We need the rigid shell of a socket that wraps a thumbless hand and carries an artificial thumb. Each of the 300 a year follows a different wearer's scan.

Datum: the wearer's thumb-root joint. Outside the shell, a steel rail curves round it at 31.2 mm inner radius, 10 mm wide. Its flat feet lie at ±47°, 31 mm out. Two M3 screws join each foot to a curved steel nut plate, 12 × 17 × 1.5 mm with a 6 × 10.4 mm boss, which goes in from the hand side.

The thumb takes 667 N up to 54 mm from the datum; the rail takes a straight pull of 1,334 N. Inside lies a 1.5 mm silicone liner, held by a 6 mm steel boss through the palm; the boss's flange lies in a 16 mm round pad on the liner's outside. Toward the little finger's side of the palm the liner has a window, about 22 × 36 mm, whose edge must show 2.2 mm inside the shell's. A thin rubber patch is glued to the palm, and a 20 mm strap closes the back. Knuckle tendons and wrist must move freely. Expect sweat, knocks and washing.

No two shells are alike, so a mould would be used once. I print this one in PA12 powder from the scan and paint it.

The thumb's pull tries to bend the upper rim, so the wall grows from 1.8 mm to as much as 11.3 mm there. With 9 mm at its thickest I estimate 45–50 MPa at 667 N, against about 48 MPa for PA12. That is a short peak only, but it leaves no reserve: such a rim can crack under its full load. So the wall is a quarter thicker than that at the upper rim's edge. Over the 12 mm below the edge it gains 17% on average, from 7.5 to 8.8 mm where it is thickest. Bending stress falls with the square of the thickness, so 50 MPa becomes about 50 / 1.17² = 37 MPa, three quarters of the strength. The extra, up to 2.3 mm, lies on the outside, since the hand fills the inside. It thins out toward the liner's boss, which stays in its place, and beside the rail's feet, where the ridge thickens the wall; so it stays clear of the rail and the bent thumb. The thicker shell still needs a proof test.

Under the rail the shell rises into a ridge with a 9.2 mm wide rib, on which the rail lies between its feet. The nut plates drop into pockets from inside, with 0.1 mm round them for epoxy and about 3 mm of nylon over them. In the straight pull each plate takes up to 667 / cos 47° = 980 N on about 140 mm², or 7 MPa.

A 10 mm slit in the back lets the hand in, with seats for the strap and its hook tape. Two oval cuts free the tendons and wrist. The patch sits 0.7 mm deep, and the rims are rounded.

CAD program (CadQuery, mm):

```python
"""Frame."""

from math import acos, cos, degrees, radians, sin
import cadquery as cq

CMC = (-30, 0, 46.3)  # virtual centre of the rail, at the wearer's carpometacarpal joint
RAIL_TURNS = (-28, 55, -7.5)  # the rail's set on the socket, about z, x and z
LINER_GAP = 0.05
HAND = {  # the frame's outside, before RIM_EXTRA: at each height, points from the thumb side over the palm and round the back
    0: [(-32.5, -11), (-30, -19.5), (-21, -24), (-8, -24), (5, -23), (19, -25), (33, -23), (39.5, -11), (34, 5), (14, 13), (-9, 13), (-25, 3)],
    12: [(-41, -8), (-38, -19), (-26, -25), (-11, -24), (4, -22), (20, -24), (36, -22), (44.5, -9), (39, 8), (17, 17), (-12, 17), (-34, 7)],
    24: [(-53, -5), (-47.5, -19), (-33, -27), (-14, -25), (3, -21), (21, -23), (36, -21), (47, -8), (41, 9), (18, 19), (-15, 20), (-44, 11)],
    36: [(-60, -3), (-53.5, -19), (-34, -29), (-15, -26), (2, -21), (21, -22), (38, -20), (48, -7), (43, 10), (19, 19.5), (-17, 21.5), (-50, 14)],
    48: [(-63, -1), (-55, -19), (-34, -30), (-16, -26), (1, -20), (22, -20), (40, -18), (52, -5), (45, 11), (20, 21), (-17, 23.5), (-51, 17)],
    60: [(-56, 3), (-51, -14), (-35, -25), (-18, -23), (0, -18), (22, -18), (41, -16), (54, -3), (47, 13), (21, 23), (-16, 27), (-47, 22)],
    72: [(-51, 9), (-44, -5), (-32, -13), (-17, -15), (0, -14), (22, -16), (41, -15), (54, -2), (47, 14), (21, 24), (-14, 31), (-42, 27)],
    84: [(-47, 15), (-40, 4.5), (-29, -2.5), (-16, -6.5), (0, -11), (22, -14), (41, -14), (54, -2), (47, 14), (21, 24), (-13, 33), (-39, 31)],
    96: [(-46, 17), (-38, 7), (-27, 0), (-15, -5), (0, -10), (22, -14), (41, -14), (54, -2), (47, 14), (21, 24), (-13, 33), (-38, 32)],
}  # above the rail the palm falls back to the index knuckle, so that the fully bent thumb passes in front of the hand
WALL = {
    0: [2, 2, 2, 2, 2, 2.5, 3, 2.5, 1.8, 1.8, 1.8, 1.8],
    12: [1.8, 1.8, 1.8, 2, 2.5, 2.5, 3, 2.5, 1.8, 1.8, 1.8, 1.8],
    24: [1.8, 1.8, 1.8, 2, 3, 3, 2, 2, 1.8, 1.8, 1.8, 1.8],
    36: [2, 1.8, 1.8, 2.5, 4.5, 4.5, 3, 2, 1.8, 1.8, 1.8, 1.8],
    48: [5.5, 3.5, 2.5, 4, 6, 5, 5.5, 5.5, 2.5, 2, 2, 2],
    60: [5.5, 3.5, 3.5, 7, 9, 7.5, 8, 7, 3, 2, 2, 4],
    72: [7.5, 3.5, 2.5, 5, 8, 6.5, 6, 3, 2.5, 2, 2.5, 7],
    84: [7.5, 3.5, 2.5, 4, 6, 6, 5, 2.5, 2.5, 2, 2.5, 6.5],
    96: [7.5, 3.5, 2.5, 4, 6, 6, 5, 2.5, 2.5, 2, 2.5, 6.5],
}
RIM_EXTRA = {  # a quarter of the wall, added outside along the upper rim; it thins out toward the liner's anchor and the rail's feet
    48: [0, 0, 0, 0.2, 0.3, 0.3, 0.3, 0.3, 0.1, 0, 0, 0],
    60: [0.3, 0.1, 0.2, 1.2, 2.25, 1.9, 2, 1.75, 0.75, 0, 0, 0.3],
    72: [1.9, 0.9, 0.6, 1.25, 2, 1.6, 1.5, 0.75, 0.6, 0, 0, 1.75],
    84: [1.9, 0.9, 0.6, 1, 1.5, 1.5, 1.25, 0.6, 0.6, 0, 0, 1.6],
    96: [1.9, 0.9, 0.6, 1, 1.5, 1.5, 1.25, 0.6, 0.6, 0, 0, 1.6],
}
RELIEFS = [(9, 74, 34, 28), (5, -2, 28, 23)]
FRAME_TOP = [(-68, 66), (-52, 77), (-40, 82), (-32, 81), (-21, 73.5), (-13, 65.5), (-6, 60.5), (2, 58.5), (11, 59), (21, 61.5), (30, 64), (40, 65.5), (50, 64.5), (60, 62)]
FRAME_BOTTOM = [(-68, 12), (-42, 4), (-30, 1.3), (-22, 4.7), (-14, 10), (-6, 14.5), (2, 17), (9, 16), (17, 12.7), (25, 8.6), (31, 6), (38, 5), (60, 9)]
RIM_ROUND, WINDOW_ROUND = (1, 1.5), 0.8  # the outer edges of the lower rim, the upper rim and the window
WINDOW_TURN = 45
WINDOW_FROM = 26
WINDOW = [(26, 54.5), (19, 54), (13.5, 51.5), (9, 44.5), (6, 33), (6, 25), (8.5, 19.5), (13, 16), (19, 13.7), (24, 15.5), (26, 22), (27.5, 32), (30, 42), (32.5, 49), (31, 53)]
PATCH = [(-7, 55.5), (-11, 53), (-13.3, 48), (-14, 40), (-12.6, 33), (-9, 27.7), (-3, 25.5), (6, 24), (15, 21.5), (21.5, 18.7), (25.5, 18.3), (27.3, 20.5), (26.7, 27), (27, 36), (29, 44),
         (32.3, 51.5), (36, 58), (35, 60.3), (31, 60.3), (24, 58.4), (14, 56), (3, 55.4)]
PATCH_SUNK = 0.7
PATCH_SEAM = 0.4
ANCHOR_AT = (15.2, 42)  # x and z of the liner's screw
ANCHOR_D = 6
ANCHOR_LENGTH = 4.1
ANCHOR_PAD_D, ANCHOR_COVER = 16, 1  # the flange is embedded in a pad on the liner's outside, so that the skin side stays smooth
PLINTH_R, PLINTH_HALF, PLINTH_ARC, PLINTH_FLARE, PLINTH_ROLL = 30.6, 8, 49, 8, 9  # the frame's ridge under the rail
PLINTH_SLOPES = (1.3, 1.6)  # run over rise of its lower and upper flank
BED_HALF = 4.6  # the rib on that ridge, on which the rail's web lies from foot to foot
SLIT_X, SLIT_W = -5, 10  # opening in the back, for putting the socket on
STRAP_R = 160
STRAP_BACK = 23.2
STRAP_LEAN = 6
STRAP_W = 20
STRAP_Z = 33
STRAP_FROM = -8
HOOK_PAD_TO = 13.5
HOOK_PAD_T = 1
BRACKET_R = 27.6
BRACKET_W = 17
BRACKET_IN = 7.5
BRACKET_OUT = 4.5
BRACKET_FIT = 0.1
BOSS_L, BOSS_W = 6, 10.4
RAIL_R = 34
RAIL_T = 2.8
FOOT_ANGLE = 47
FOOT_SOLE = 31
RAIL_UNDER = RAIL_R - RAIL_T


def polar(r, angle):
    return r * sin(radians(angle)), r * cos(radians(angle))


def sector(plane, inner, outer, start, end, height):
    """Part of a ring, between two angles from the plane's y toward its x, with the plane at half its height."""
    middle = (start + end) / 2
    return (
        cq.Workplane(plane)
        .workplane(offset=-height / 2)
        .moveTo(*polar(inner, start))
        .threePointArc(polar(inner, middle), polar(inner, end))
        .lineTo(*polar(outer, end))
        .threePointArc(polar(outer, middle), polar(outer, start))
        .close()
        .extrude(height)
    )


def oval(points, grow=0):
    """The points of a smooth closed outline, moved outward by grow."""
    ring = [cq.Vector(*p) for p in points]
    ways = [(ring[(k + 1) % len(ring)] - p).normalized() + (p - ring[k - 1]).normalized() for k, p in enumerate(ring)]
    return [p + cq.Vector(w.y, -w.x).normalized() * grow for p, w in zip(ring, ways)]


def front(y):
    """The workplane of a front view (x, z) at y; a negative length extrudes toward +y."""
    return cq.Workplane("XZ", origin=(0, y, 0))


def hand(grow=0.0, inside=False):
    """The frame's outside or inside."""
    rows, ribs = [[cq.Vector(x, y, z) for x, y in row] for z, row in HAND.items()], []
    for i in range(len(rows[0])):
        points = []
        for k, (z, row) in enumerate(zip(HAND, rows)):
            p = row[i]
            way = (row[(i + 1) % len(row)] - p).normalized() + (p - row[i - 1]).normalized()
            out = way.cross(rows[min(k + 1, len(rows) - 1)][i] - rows[max(k - 1, 0)][i]).normalized()
            offset = grow - WALL[z][i] if inside else grow + RIM_EXTRA.get(z, [0] * len(row))[i]
            points.append(p + cq.Vector(out.x, out.y) * (offset / (1 - out.z**2)))
        ribs.append(cq.Edge.makeSpline(points, parameters=list(HAND)))  # its parameter is the height
    sections = []
    for z in range(0, max(HAND) + 1, 6):
        row = [rib.positionAt(z, mode="parameter") for rib in ribs[-4:] + ribs[:-4]]
        edge = cq.Edge.makeSpline(row, periodic=True, parameters=list(range(len(row) + 1)))
        sections.append(cq.Wire.assembleEdges([edge]))
    return cq.Solid.makeLoft(sections)


def on_palm(x, z):
    """The plane that touches the socket's palm side at x and z."""
    body = hand()
    skin = max(body.Faces(), key=lambda f: f.Area())
    line = cq.Edge.makeLine(cq.Vector(x, -60, z), cq.Vector(x, 0, z))
    point = min((v.Center() for v in line.intersect(body).Vertices()), key=lambda p: p.y)
    return cq.Plane(origin=point, normal=skin.normalAt(point))


def anchor_pad(palm, grow):
    """The liner's pad round the anchor's flange, and the frame's recess for it."""
    top, r = ANCHOR_COVER - ANCHOR_LENGTH + grow, ANCHOR_PAD_D / 2 + grow
    return cq.Solid.makeCone(r + 2, r, 4, palm.toWorldCoords((0, 0, top - 4)), palm.zDir)


RAIL = (
    cq.Location(CMC, (0, 0, 1), RAIL_TURNS[0])
    * cq.Location((0, 0, 0), (1, 0, 0), RAIL_TURNS[1])
    * cq.Location((0, 0, 0), (0, 0, 1), RAIL_TURNS[2])
)
STRAP = cq.Location((SLIT_X, STRAP_BACK, STRAP_Z), (1, 0, 0), -STRAP_LEAN) * cq.Location((0, -STRAP_R, 0))  # the centre of the strap's curve
FEET = [cq.Location((0, 0, 0), (0, 1, 0), side * FOOT_ANGLE) for side in (1, -1)]
ENDS = [FEET[0], FEET[1] * cq.Location((0, 0, 0), (0, 0, 1), 180)]  # the feet, each with x outward


def bracket_shape(grow, under):
    """Boss and curved plate, about the rail's centre, down to the radius under."""
    plate = (
        cq.Workplane("XY", origin=((BRACKET_OUT - BRACKET_IN) / 2, 0, 0))
        .rect(BRACKET_IN + BRACKET_OUT + 2 * grow, BRACKET_W + 2 * grow)
        .extrude(FOOT_SOLE)
        .edges("|Z")
        .fillet(3)
        .intersect(front(-BRACKET_W).circle(BRACKET_R + grow).extrude(-2 * BRACKET_W))
    )
    boss = (
        cq.Workplane("XY")
        .rect(BOSS_L + 2 * grow, BOSS_W + 2 * grow)
        .extrude(FOOT_SOLE + 5 * grow)
        .edges("|Z")
        .fillet(2)
    )
    return plate.union(boss).cut(front(-BRACKET_W).circle(under).extrude(-2 * BRACKET_W))


def plinth():
    top, low, half = PLINTH_R, PLINTH_R - PLINTH_FLARE, PLINTH_HALF
    corners = [(-half - PLINTH_SLOPES[0] * PLINTH_FLARE, low), (half + PLINTH_SLOPES[1] * PLINTH_FLARE, low), (half, top), (-half, top)]
    section = cq.Sketch().polygon(corners + corners[:1]).vertices(">Y").fillet(7)
    ridge = (
        cq.Workplane("YZ")
        .placeSketch(section)
        .revolve(2 * PLINTH_ARC, (0, 0), (1, 0))
        .rotate((0, 0, 0), (0, 1, 0), -PLINTH_ARC)
    )
    roll = (
        cq.Workplane("YZ")
        .placeSketch(section)
        .revolve(60, (0, top - PLINTH_ROLL), (1, top - PLINTH_ROLL))
        .rotate((0, 0, 0), (0, 1, 0), PLINTH_ARC)
    )
    bed = FOOT_ANGLE - degrees(acos(FOOT_SOLE / RAIL_UNDER)) - 0.5
    ridge = (
        ridge.union(roll.add(roll.mirror("YZ")))
        .union(sector("XZ", top - 1, RAIL_UNDER, -bed, bed, -2 * BED_HALF))
    )
    return cq.Workplane(obj=ridge.val().moved(RAIL))


def strap_ring(inner, outer, start, end, height):
    ring = sector("XY", STRAP_R + inner, STRAP_R + outer, start, end, height)
    return cq.Workplane(obj=ring.val().moved(STRAP))


trim = (
    front(-50)
    .spline(FRAME_BOTTOM)
    .lineTo(*FRAME_TOP[-1])
    .spline(FRAME_TOP[-2::-1], includeCurrent=True)
    .close()
    .extrude(-100)
)
window = (
    front(-60)
    .spline(oval(WINDOW), periodic=True, makeWire=True)
    .extrude(WINDOW_FROM - 60)
    .rotate((0, 0, 0), (0, 0, 1), WINDOW_TURN)
)
patch = (
    front(-50)
    .spline(oval(PATCH, PATCH_SEAM), periodic=True, makeWire=True)
    .extrude(-40)
    .cut(cq.Workplane(obj=hand(-PATCH_SUNK)))
)
palm = on_palm(*ANCHOR_AT)

frame = (
    cq.Workplane(obj=hand())
    .intersect(trim)
    .edges("<Z")
    .fillet(RIM_ROUND[0])
    .edges(">Z")
    .fillet(RIM_ROUND[1])
    .cut(window)
    .edges(cq.selectors.NearestToPointSelector((40, -14, 35)))  # the window's outer edge
    .fillet(WINDOW_ROUND)
    .clean()
    .union(plinth().intersect(trim))
)

# seats of strap and hook pad
seats = strap_ring(-6, 0, STRAP_FROM, -0.5, STRAP_W).add(strap_ring(-7, -HOOK_PAD_T, 0.5, HOOK_PAD_TO, STRAP_W))
frame = frame.union(seats)

frame = frame.cut(cq.Workplane(obj=hand(inside=True))).cut(patch)
for x, z, wide, high in RELIEFS:
    frame = frame.cut(front(2).center(x, z).ellipse(wide, high).extrude(-48))
frame = frame.cut(cq.Workplane(obj=anchor_pad(palm, LINER_GAP)))
frame = frame.cut(cq.Workplane("XY", origin=(SLIT_X - SLIT_W / 2, 0, 0)).box(SLIT_W, 40, 90, centered=False))

bracket = bracket_shape(BRACKET_FIT, BRACKET_R - 10).val()
for foot in ENDS:
    frame = frame.cut(cq.Workplane(obj=bracket.moved(RAIL * foot)))

result = frame.cut(cq.Workplane(palm).workplane(offset=-6).circle(ANCHOR_D / 2 + 0.1).extrude(12))
```
